Lower half of a toy drone's slide-in battery pack. Datum: rotors' centre on the floor, y rearward, mm.
- Tunnel: 19.8 wide at z 18.3, floor's top at 14.3 with its two long edges bevelled 1.2, front stop at y −19.4.
- The floor is 0.8 thick. Its window, 13.6 wide, runs from y 38.5 to its rear edge at y 42.3; from there a slot 7.4 wide runs out to the rear. The pack must lock on that edge and let go under a thumb from below, at 5 to 10 N.
- The upper half, of ABS, meets it at z 18.3, with 1.1 pins 1.6 long at (±7.6, −15.5), and is joined for good.
- Cell, hung from the upper half: x ±8, y −9 to 29, underside 16.05. It needs 0.5 to swell, and nothing may reach it through the latch's openings.
- Connector centred at x 0.6, z 18.3: neck 5 x 2.2 through the front wall, body 7 x 3.6, 4.2 long, with two 1 mm solder tails straight back from it.
- 200,000 a year, plus spares.

The latch settles the material: ABS is springy enough for a moulded tongue and welds well to the other half. One moulding then makes tub and latch, with no spring to fit.

The tongue is 13 mm wide, 1.3 thick and 11.6 long from its root to the barbs at y 42. The barbs reach down to z 13.6, so they hold by 0.7 mm in the floor. Lifting them takes 2200 × 13 × 1.3³ × 0.7 / (4 × 11.6³) = 7 N at a strain of 1 %. Between the two barbs three ribs reach down to z 12.2. They stay proud of the belly until the barbs are free, so the thumb can pull as well as press.

The slot round the tongue opens the floor, so a cross wall at y 29.3 to 30.4 screens the cell up to z 17; the upper half must close the rest. The floor's top is at 15.5, which leaves 0.55 mm under the cell. The front end is bevelled to find the tunnel.

The model, in CadQuery:

```python
"""Battery case."""

import math
import cadquery as cq

PP_WALL = 0.8
ABS_WALL = 1
DRAFT, RIB_DRAFT = 1, 0.6
PLAY = 0.1
LEAD_IN = 0.3
TIP_ROOM = 0.55
Z_BELLY = 13.5
Z_BELLY_SEAM = 18.3
Y_STOP = -19.4
PACK_PLAY = 0.2
PACK_HALF, PACK_WALL, PACK_BEVEL, PACK_CORNER, Y_PACK_END = 9.65, 1.2, 1.25, 0.6, 47
Z_PACK = Z_BELLY + PP_WALL + PACK_PLAY
PACK_PINS = [(7.6, -15.5), (-7.6, -15.5)]
PACK_PIN_D = 1.1
PACK_PIN_L = 1.6
PACK_BOSS_D = 3.3
Y_FENCE, Z_FENCE, FENCE_T = 29.4, 17, 1.1  # a cross wall shuts the cell off from the latch
LATCH_W, LATCH_T, LATCH_SLOT, Y_LATCH_ROOT, Y_LATCH_CATCH, Y_LATCH_TIP = 13, 1.3, 1, Y_FENCE + ABS_WALL, 42, 44.5
LATCH_BARB = 0.9
LATCH_RAMP = 1.8
LATCH_LAND = 0.5
PAD_W, PAD_PROUD, PAD_RIBS, PAD_PITCH, PAD_GAP = 6.6, 1.3, 3, 2.2, 0.4  # the thumb's ribs stay proud of the belly until the barbs are free
POWER_BODY, POWER_NECK = (7, 3.6), (5, 2.2)  # two-pole battery connector
X_CONNECTOR = 0.6
POWER_SOCKET_L = 4.2
POWER_TAIL_D = 1
FAR = 60  # cutters reach this far


def tan(degrees):
    return math.tan(math.radians(degrees))


def post(d, z0, z1, draft=DRAFT):
    """A drafted boss or pin from its root at z0 to its free end at z1, where it is d across."""
    root = d / 2 + abs(z1 - z0) * tan(draft)
    outline = [(0, z0), (root, z0), (d / 2, z1), (0, z1)]
    return cq.Workplane("XZ").polyline(outline).close().revolve(360, (0, 0), (0, 1))


def bore(d, mouth, end, lead=0.2):
    """A cored hole from z = mouth to z = end, d across, with a lead-in."""
    inward = math.copysign(lead, end - mouth)
    outline = [(0, mouth), (d / 2 + lead, mouth), (d / 2, mouth + inward), (d / 2, end), (0, end)]
    return cq.Workplane("XZ").polyline(outline).close().revolve(360, (0, 0), (0, 1))


def block(x0, x1, y0, y1, z0, z1, draft=0):
    """A rib or pocket of that size at z0, which narrows toward z1 by its draft, or widens if that is negative."""
    wide, narrow = (z0, z1) if draft >= 0 else (z1, z0)
    spread = 2 * abs(z1 - z0) * tan(max(-draft, 0))
    rib = cq.Workplane("XY").rect(x1 - x0 + spread, y1 - y0 + spread).extrude(abs(z1 - z0), taper=abs(draft))
    if narrow < wide:
        rib = rib.rotate((0, 0, 0), (1, 0, 0), 180)
    return rib.translate(((x0 + x1) / 2, (y0 + y1) / 2, wide))


def trough(half, y0, y1, z, bevel):
    """A drafted tub from the belly's seam down to the height z, with its two long edges there bevelled."""
    return block(-half, half, y0, y1, Z_BELLY_SEAM, z, RIB_DRAFT).faces("<Z").edges("|Y").chamfer(bevel)


floor = Z_PACK + ABS_WALL
back = Y_STOP + PACK_WALL + POWER_SOCKET_L + 2 * PLAY
corner = PACK_CORNER / math.sqrt(2)

case = trough(PACK_HALF, Y_STOP, Y_PACK_END, Z_PACK, PACK_BEVEL)
corner_cut = block(-corner, corner, -corner, corner, Z_BELLY_SEAM, Z_PACK, -RIB_DRAFT).rotate((0, 0, 0), (0, 0, 1), 45)
for side in (1, -1):
    for y in (Y_STOP, Y_PACK_END):
        case = case.cut(corner_cut.translate((side * PACK_HALF, y, 0)))
case = case.cut(  # leads the pack into its tunnel
    cq.Workplane("XY")
    .box(FAR, 2 * LEAD_IN, 2 * LEAD_IN)
    .rotate((0, 0, 0), (1, 0, 0), 45)
    .translate((0, Y_STOP, Z_PACK))
)
case = case.cut(
    trough(PACK_HALF - PACK_WALL, Y_STOP + PACK_WALL, Y_PACK_END - PACK_WALL, floor, max(PACK_BEVEL - ABS_WALL * 0.6, 0.2))
)
case = case.cut(
    cq.Workplane("XY")
    .box(POWER_NECK[0] + PLAY, 2 * ABS_WALL, POWER_NECK[1] + PLAY)
    .translate((X_CONNECTOR, Y_STOP + PACK_WALL / 2, Z_BELLY_SEAM))
)
rib_top = Z_BELLY_SEAM - (POWER_TAIL_D / 2 + LEAD_IN)  # backs the socket; its tails pass between the halves
case = case.union(
    block(X_CONNECTOR - POWER_BODY[0] / 2, X_CONNECTOR + POWER_BODY[0] / 2, back, back + ABS_WALL, rib_top, floor, -RIB_DRAFT)
)
for x, y in PACK_PINS:
    case = case.union(post(PACK_BOSS_D, floor, Z_BELLY_SEAM).translate((x, y, 0)))
for x, y in PACK_PINS:
    case = case.cut(
        bore(PACK_PIN_D + 2 * PLAY, Z_BELLY_SEAM, Z_BELLY_SEAM - PACK_PIN_L - TIP_ROOM).translate((x, y, 0))
    )

half, tip, fence = LATCH_W / 2, Z_PACK - LATCH_BARB, PACK_HALF - PACK_WALL / 2
case = case.union(block(-half, half, Y_FENCE, Y_LATCH_TIP, Z_PACK, Z_PACK + LATCH_T))  # the latch's tongue
case = case.union(block(-fence, fence, Y_LATCH_ROOT - FENCE_T, Y_LATCH_ROOT, Z_PACK + ABS_WALL, Z_FENCE))
latch_slot = block(
    -half - LATCH_SLOT, half + LATCH_SLOT, Y_LATCH_ROOT, Y_LATCH_TIP + LATCH_SLOT, Z_PACK, Z_FENCE
).cut(block(-half, half, Y_LATCH_ROOT, Y_LATCH_TIP, Z_PACK, Z_FENCE))
case = case.cut(latch_slot)

barb_outline = [
    (Y_LATCH_CATCH, Z_PACK),
    (Y_LATCH_CATCH, tip),
    (Y_LATCH_CATCH - LATCH_LAND, tip),
    (Y_LATCH_CATCH - LATCH_LAND - LATCH_RAMP, Z_PACK),
]
x_barb = PAD_W / 2 + 2 * PAD_GAP + PLAY * 2
barb = cq.Workplane("YZ", origin=(x_barb, 0, 0)).polyline(barb_outline).close().extrude(half - x_barb)
case = case.union(barb).union(barb.mirror("YZ"))
for k in range(PAD_RIBS):
    y = Y_LATCH_TIP - k * PAD_PITCH
    case = case.union(block(-PAD_W / 2, PAD_W / 2, y - PACK_WALL, y, Z_PACK, Z_BELLY - PAD_PROUD, RIB_DRAFT))

result = case
```
